We need the axle of a small four-wheel carriage, 800 a year. It turns in two bearings and carries a wheel at each end. All positions are from its middle.

- Bearings 12 × 24 × 6 mm, inner faces at ±47.5 mm, pressed on.
- Sleeves of 12 mm bore from 53.5 to 62.5 mm on both sides.
- Wheel hubs: 12 mm bore, 9 mm deep from 62.5 mm; key 4 × 4 × 8 mm centred at 67 mm; one M4 screw from outside pulls each hub onto its sleeve.
- A gear and a sprocket of 15 mm bore, cross-pinned with 4 mm pins at −32.5 and +32.5 mm. Every second axle carries no gear.

It carries 5.4 N m, and up to 191 N on a wheel whose middle is at 70 mm. Strong magnets come within 14 mm, and the air holds grinding dust.

Stainless 303 turns well, resists rust and hardly disturbs the magnets. The axle is turned from both ends and its seats are ground.

The middle is 14.97 mm, a sliding fit in gear and sprocket. Its ends at ±47.5 mm are the shoulders for the bearings. The bearing seats are 12.005 mm for a press fit. Outboard the diameter drops to 11.98 mm, so the rings pass freely and the sleeves slide on.

Bending at the bearing is 191 × 19.5 = 3.7 N m, or 22 MPa on 12 mm.

Each end stops at 71 mm, 0.5 mm short of the hub's floor, so the M4 screw clamps the hub against its sleeve and not against the axle. The keyways are 4 mm wide and run out at the ends. Two 4 mm cross holes take the pins. Both ends are alike, so the axle can't be fitted the wrong way round.

CAD program (FreeCAD, mm):

```python
"""Axle."""

import FreeCAD as App
import Part
from FreeCAD import Vector
from math import radians, tan

BOTH = (-1, 1)
PITCH = {4: 0.7}
DRILL_POINT = 140

AXLE_D, JOURNAL_D, AXLE_HALF = 15, 12, 71
BEARING_Y = 47.5
BEARING_W = 6
SLEEVE_Y = BEARING_Y + BEARING_W
BODY_R = (AXLE_D - 0.03) / 2
SEAT_R = (JOURNAL_D + 0.005) / 2  # bearing seats k5
JOURNAL_R = (JOURNAL_D - 0.02) / 2
EDGE = 0.4
WHEEL_KEY = 4
WHEEL_KEY_Y = 67
WHEEL_KEY_FLOOR = JOURNAL_D / 2 - 2.5
AXLE_KEYWAY = (WHEEL_KEY_Y - 2.1, AXLE_HALF + 2)
HUB_PIN_D, HUB_PIN_Y = 4, 32.5  # cross pins drive and locate the gear and the sprockets
TAP_D, TAP_DEPTH = 4, 10


def spin(corners):
    """Revolves corners (radius, z) about the z axis."""
    points = [Vector(0, r, z) for r, z in corners]
    face = Part.Face(Part.makePolygon(points + points[:1]))
    return face.revolve(Vector(0, 0, 0), Vector(0, 0, 1), 360)


def tapped(j):
    """The tapped hole in one end of the axle, with its core hole and drill point."""
    r = TAP_D / 2
    core, deep = r - PITCH[TAP_D] / 2, TAP_DEPTH + 2 * PITCH[TAP_D]
    corners = [(0, 0), (r, 0), (r, TAP_DEPTH), (core, TAP_DEPTH), (core, deep),
               (0, deep + core / tan(radians(DRILL_POINT / 2)))]
    return spin([(radius, j * (AXLE_HALF - depth)) for radius, depth in corners])


def keyway(j):
    """A keyway with a round inner end, open at the end of the axle."""
    x, w = WHEEL_KEY_FLOOR, WHEEL_KEY / 2
    start, end = [z * j for z in AXLE_KEYWAY]
    a, b = Vector(x, -w, start), Vector(x, w, start)
    c, d = Vector(x, w, end), Vector(x, -w, end)
    wire = Part.Wire([
        Part.Arc(a, Vector(x, 0, start - w * j), b).toShape(),
        Part.LineSegment(b, c).toShape(),
        Part.LineSegment(c, d).toShape(),
        Part.LineSegment(d, a).toShape(),
    ])
    return Part.Face(wire).extrude(Vector(AXLE_D - WHEEL_KEY_FLOOR, 0, 0))


half = [
    (BODY_R, BEARING_Y - EDGE),
    (BODY_R - EDGE, BEARING_Y),
    (SEAT_R, BEARING_Y),
    (SEAT_R, SLEEVE_Y),
    (JOURNAL_R, SLEEVE_Y),
    (JOURNAL_R, AXLE_HALF - EDGE),
    (JOURNAL_R - EDGE, AXLE_HALF),
    (0, AXLE_HALF),
]
part = spin(half + [(r, -z) for r, z in reversed(half)])

for j in BOTH:
    part = part.cut(keyway(j))
    part = part.cut(tapped(j))
    part = part.cut(Part.makeCylinder(HUB_PIN_D / 2, AXLE_D, Vector(AXLE_D / 2, 0, HUB_PIN_Y * j), Vector(-1, 0, 0)))

result = part
Part.show(result)
```
